Pruning shears are locked shut by a slide that the thumb pushes 5 mm toward the jaws. Design the slide.

Origin: locking pin's axis at the tool's middle plane. y points along the slide to the jaws, x outward to the thumb, z to the tool's front.

- Track: a web 7 mm thick with its outer edge at x = 4.
- Seat round the web: walls at x = -5.8 and, at the end away from the jaws, from (-5.8, -20) to (10, -31.5), measured with the slide locked.
- Pin: 3 mm, steel, along z, carried by the slide.
- Detent: a sprung 3 mm ball stands 0.77 mm out of the web's edge at y = -11 when locked. It must hold both end positions.
- Blade's heel: keep clear to x = 4.8 for y -1.5 to 6.5, z -3 to 0.
- Round head of the tool: 14.55 mm radius about (-9.7, 16.8).
- Rear arm: when the jaws are shut, a notch 4.5 mm wide opens around (-1.5, 8.2), behind z = -3. At wider angles its rim must bar the slide.
- Tool faces: z = ±8.5.

Thumb force is 10 N at most, with wet or gloved hands. Make 100,000 a year; the mould may have one side action.

I straddle the web with a U-shaped slide in PA6, which runs on painted metal without grease. The channel is 7.4 mm wide, which gives 0.2 mm of play on each side and leaves cheeks 2.8 mm thick. One side action forms the channel and everything inside it.

Two V-notches lie in the channel's floor, 5 mm apart and 0.8 mm deep. Their 30 degree flanks let the ball ride out under the thumb but hold the slide otherwise. A shallow hollow beside them clears the blade's heel.

The pin's holes are 2.92 mm, a press fit for a 3 mm pin. A nose 3.5 mm wide on the rear cheek fits the arm's notch with 0.5 mm to spare on each side. With the jaws open it meets the rim instead.

Five ribs, about 0.6 mm high, fan over the back and both cheeks, so a wet thumb finds grip from either side.

The model, in FreeCAD:

```python
"""Thumb lock."""

import FreeCAD as App
import Part
from FreeCAD import Vector
from math import cos, radians, sin, sqrt, tan

HALF = 8.5  # faces of the arms
RELIEF = 0.3  # the hollow reaches this far in front of the blade's heel
WEB_HALF = 3.5
DRAFT = 2
RIM = 14.5
LOCK = App.Placement(Vector(14, -13.5, 0), App.Rotation(Vector(0, 0, 1), 16))
TRAVEL = 5
PLAY = 0.2
LOCK_ROUND = 3
WEB_EDGE = 4
SEAT_WALL = -5.8
LOCK_HALF = 6.5
PIN_HOLE = 2.92
TOOTH_ROOM = [(0, -3.5), (0.7, -1.5), (0.7, 6.5), (0, 11)]  # hollow in the lock's back for the blade's tooth
NOSE_AT = (-1.5, 8.2)
NOSE_W = 3.5
LOCK_BACK = [(6, -22.5), (7, -8), (5.5, 14)]  # the front ends in a land
LOCK_FOOT = [(SEAT_WALL + PLAY, LOCK_BACK[-1][1]), (SEAT_WALL + PLAY, -14.8), (5, -22.5)]
FAN, FAN_START, FAN_STEP, RIB_HIGH, RIB_STARTS = (-17, -6.5), 22, -12, 0.6, [19.5, 14, 15, 13, 15]
DETENT_Y = -11
NOTCH = 0.8
NOTCH_FLANK = 30

UP = Vector(0, 0, 1)


def polar(radius, angle):
    return radius * cos(radians(angle)), radius * sin(radians(angle))


def lean(height, angle=DRAFT):
    return abs(height) * tan(radians(angle))


def polygon(points, origin=Vector()):
    """Closed outline parallel to XY."""
    corners = [origin + Vector(x, y, 0) for x, y in points]
    return Part.makePolygon(corners + corners[:1])


def tapered(wire, depth, angle):
    """Prism that narrows along the vector depth."""
    tip = wire.makeOffset2D(-lean(depth.Length, angle))
    tip.translate(depth)
    return Part.makeLoft([wire, tip], True, True)


def corner_arc(before, corner, after, radius):
    """Start, middle and end of the arc that rounds the corner between two straight legs."""
    back_leg = (before - corner).normalize()
    next_leg = (after - corner).normalize()
    half = back_leg.getAngle(next_leg) / 2
    reach = radius / tan(half)
    middle = corner + (back_leg + next_leg).normalize() * (radius / sin(half) - radius)
    return corner + back_leg * reach, middle, corner + next_leg * reach


def lock_room():
    """The channel that straddles the web."""
    spine, wide = WEB_EDGE + PLAY, NOTCH / tan(radians(NOTCH_FLANK))
    near = WEB_HALF + PLAY
    far = near + lean(40, 0.5)
    section = [(spine, -near), (spine, near), (spine - 40, far), (spine - 40, -far), (spine, -near)]
    room = Part.Face(Part.makePolygon([Vector(x, -30, z) for x, z in section])).extrude(Vector(0, 60, 0))
    for y in (DETENT_Y, DETENT_Y + TRAVEL):  # the detent's notches
        notch = polygon([(0, -wide), (NOTCH, 0), (0, wide)], Vector(spine, y, 1 - WEB_HALF))
        room = room.fuse(Part.Face(notch).extrude(UP * (2 * (WEB_HALF - 1))))
    tooth = polygon(TOOTH_ROOM, Vector(spine, 0, RELIEF))
    return room.fuse(Part.Face(tooth).extrude(UP * (-WEB_HALF - PLAY)))


back = Part.Circle(*[Vector(x, y, 0) for x, y in LOCK_BACK])

# the rounded back is part of a large disc, with its seam turned away from the lock
disc = Part.makeCone(back.Radius, back.Radius - lean(LOCK_HALF, 1), LOCK_HALF, back.Center)
disc = disc.makeFillet(LOCK_ROUND, [e for e in disc.Edges if e.BoundBox.ZMin > LOCK_HALF / 2])
disc.rotate(back.Center, UP, 180)

beyond = LOCK_BACK[1][0] + 2
foot = polygon(LOCK_FOOT + [(beyond, LOCK_BACK[0][1]), (beyond, LOCK_BACK[-1][1])])
cheek = tapered(foot, UP * LOCK_HALF, 1).common(disc)
lock = cheek.fuse(cheek.mirror(Vector(), UP))

fan = Vector(*FAN, 0)
from_centre = fan - back.Center
ribs = []
for k, start in enumerate(RIB_STARTS):  # thumb ribs fan out over both cheeks and the back
    angle = FAN_START + k * FAN_STEP
    ray = Vector(*polar(1, angle), 0)
    across = Vector(*polar(1.8, angle - 90), 0)
    along = from_centre.dot(ray)
    end = sqrt(along**2 - from_centre.dot(from_centre) + back.Radius**2) - along + RIB_HIGH
    low, high, corner = LOCK_HALF - 0.1, LOCK_HALF + RIB_HIGH + 0.2, end - lean(LOCK_HALF)
    points = [(start, -low), (corner, -high), (end, 0), (corner, high), (start, low)]
    p = [fan + ray * x + UP * z for x, z in points]
    lower = corner_arc(p[0], p[1], p[2], LOCK_ROUND + 0.3)
    upper = corner_arc(p[2], p[3], p[4], LOCK_ROUND + 0.3)
    rib = Part.Wire(
        [Part.Arc(*lower).toShape()]
        + Part.makePolygon([lower[-1], p[2], upper[0]]).Edges
        + [Part.Arc(*upper).toShape()]
        + Part.makePolygon([upper[-1], p[4], p[0], lower[0]]).Edges
    )
    ribs += [tapered(rib, across, 25), tapered(rib, across * -1, 25)]
lock = lock.multiFuse(ribs)

rim = Part.makeCone(RIM + PLAY, RIM + PLAY + lean(HALF), HALF, LOCK.inverse().Base)
rim = rim.fuse(rim.mirror(Vector(), UP))

nose_at = Vector(*NOSE_AT, -WEB_HALF)
left, right = nose_at - Vector(NOSE_W / 2, 0, 0), nose_at + Vector(NOSE_W / 2, 0, 0)
root = Vector(0, -TRAVEL - 1, 0)
nose = Part.Wire(
    Part.makePolygon([left, left + root, right + root, right]).Edges
    + [Part.Arc(right, nose_at + Vector(0, NOSE_W / 2, 0), left).toShape()]
)
nose = tapered(nose, UP * (WEB_HALF - LOCK_HALF), 1)

pin = Part.makeCylinder(PIN_HOLE / 2, 2 * HALF, Vector(0, 0, -HALF))

result = lock.cut(rim).fuse(nose).cut(lock_room()).cut(pin).removeSplitter()
Part.show(result)
```
